- Adjustable seat for the return spring in a prosthetic knee. A clinic turns it to set the spring force.
- Datum: its underside.
- Runs on a stainless post threaded M6 × 0.75. A collar on the post stops the underside; a circlip, up to 9.8 mm across, stops a face 4.5 mm above it.
- Spring: 14 mm outside, 1.6 mm wire, 3.2 N/mm, up to 105 N. It stands on that same 4.5 mm face.
- The cup moves 4 mm along the post.
- A 2.3 mm pin, put in from the front about 14 mm above the datum, turns it in short strokes.
- The setting must not drift in walking, yet must remain adjustable.
- Sweat; 500 a year.

Phosphor bronze is chosen because the cup must still turn on a stainless thread after years of sweat, and two stainless threads can seize. It is turned, tapped through its 4.5 mm base and hollowed to 14.4 mm for the spring, which leaves the circlip free inside.

One turn moves the seat 0.75 mm, or 0.75 × 3.2 = 2.4 N, so the 4 mm of travel gives about 13 N in 5.3 turns. Six cross holes of 2.5 mm, 14 mm above the underside, let the pin take a new hold every 60°. The wall is 0.8 mm, thickened to 1.2 mm in a 5 mm high ring round those holes. The base tapers to 10 mm at its foot.

An M3 hole runs in from the side of the base to the thread. A nylon-tipped screw in it rubs on the post and holds the setting without locking it.

CAD program (CadQuery, mm):

```python
"""Spring cup."""

import cadquery as cq

EDGE = 0.3
POST_THREAD = 6
CUP_D = 16
CUP_BORE = 14.4
CUP_L = 16.5
CUP_BASE = 4.5
CUP_FOOT_D = 10
CUP_RING, CUP_RING_L, TOMMY_D, TOMMY_HOLES, FRICTION_SCREW = 16.8, 5, 2.5, 6, 3


def cup_section():
    r, ring = CUP_D / 2, CUP_RING / 2
    return [(0, 0), (CUP_FOOT_D / 2, 0), (r, CUP_BASE - 0.5), (r, CUP_L - CUP_RING_L - ring + r), (ring, CUP_L - CUP_RING_L), (ring, CUP_L), (0, CUP_L)]


def tommy_holes():
    """The holes for the pin that turns the cup."""
    hole = cq.Workplane("YZ", origin=(0, 0, CUP_L - CUP_RING_L / 2)).circle(TOMMY_D / 2).extrude(CUP_RING)
    return [hole.rotate((0, 0, 0), (0, 0, 1), 360 * k / TOMMY_HOLES) for k in range(TOMMY_HOLES)]


cup = (
    cq.Workplane("XZ")
    .polyline(cup_section())
    .close()
    .revolve(360, (0, 0), (0, 1))
    .faces(">Z")
    .workplane()
    .cboreHole(POST_THREAD, CUP_BORE, CUP_L - CUP_BASE)
    .faces(">Z")
    .edges(cq.selectors.RadiusNthSelector(0))
    .chamfer(EDGE)
)
for hole in tommy_holes():
    cup = cup.cut(hole)

friction_screw = cq.Workplane("YZ", origin=(0, 0, CUP_BASE / 2)).circle(FRICTION_SCREW / 2).extrude(CUP_D / 2)
cup = cup.cut(friction_screw)

result = cup
```
